A folding table needs a bar on each side that makes its legs follow the top as it tilts.

- It joins two parallel pins, 609 mm apart: one on the trolley and one on the leg.
- Each pin is a steel sleeve, 12 mm outside, on which the bar must turn freely.
- At both pins the bar runs in a slot 15.5 mm wide, between nylon spacers and steel faces.
- The greatest load is a pull of 950 N.
- The ends are within reach of hands. Push-in plugs, 12 mm deep, are available for hollow sections.
- Dry indoor use without grease; 40,000 a year.

A flat strip would carry the pull but would rattle in a 15.5 mm slot. Steel tube 15 mm wide fills the slot with 0.25 mm on each side, and its two walls hold the bar square on the pin.

The tube is 20 mm deep, with a 1.2 mm wall. A 12.2 mm hole leaves 3.9 mm on either side. The pull gives about 21 MPa across the hole and 33 MPa of pressure on the sleeve, low enough for plain S235.

The bar is 649 mm long, 20 mm past each pin. A 12 mm plug then stops 1.9 mm short of the hole and covers the sawn edge.

It is sawn from stock, and both holes are drilled in one jig to keep the 609 mm. They are plugged during powder coating, since paint would use up most of the 0.2 mm of play.

The part in CadQuery (millimetres):

```python
"""Link."""

import cadquery as cq

LINK = (15, 20, 1.2)
LEG_Y = 1165
TROLLEY_Y = 560
LINK_END = 20
LINK_OFFSET = 4
LINK_Y = TROLLEY_Y - LINK_OFFSET
LINK_LENGTH = LEG_Y - LINK_Y + 2 * LINK_END
SLEEVE_HOLE = 12.2
LINK_HOLES = [(0, z, SLEEVE_HOLE) for z in (LINK_END, LINK_LENGTH - LINK_END)]

section = LINK
length = LINK_LENGTH
holes = LINK_HOLES

width, depth, wall = section
bore = (
    cq.Workplane("XY")
    .rect(width - 2 * wall, depth - 2 * wall)
    .extrude(length)
    .edges("|Z")
    .fillet(wall)
)
part = (
    cq.Workplane("XY")
    .rect(width, depth)
    .extrude(length)
    .edges("|Z")
    .fillet(2 * wall)
    .cut(bore)
)
for y, z, d in holes:
    part = part.cut(
        cq.Workplane("YZ").center(y, z).circle(d / 2).extrude(width, both=True)
    )

result = part
```
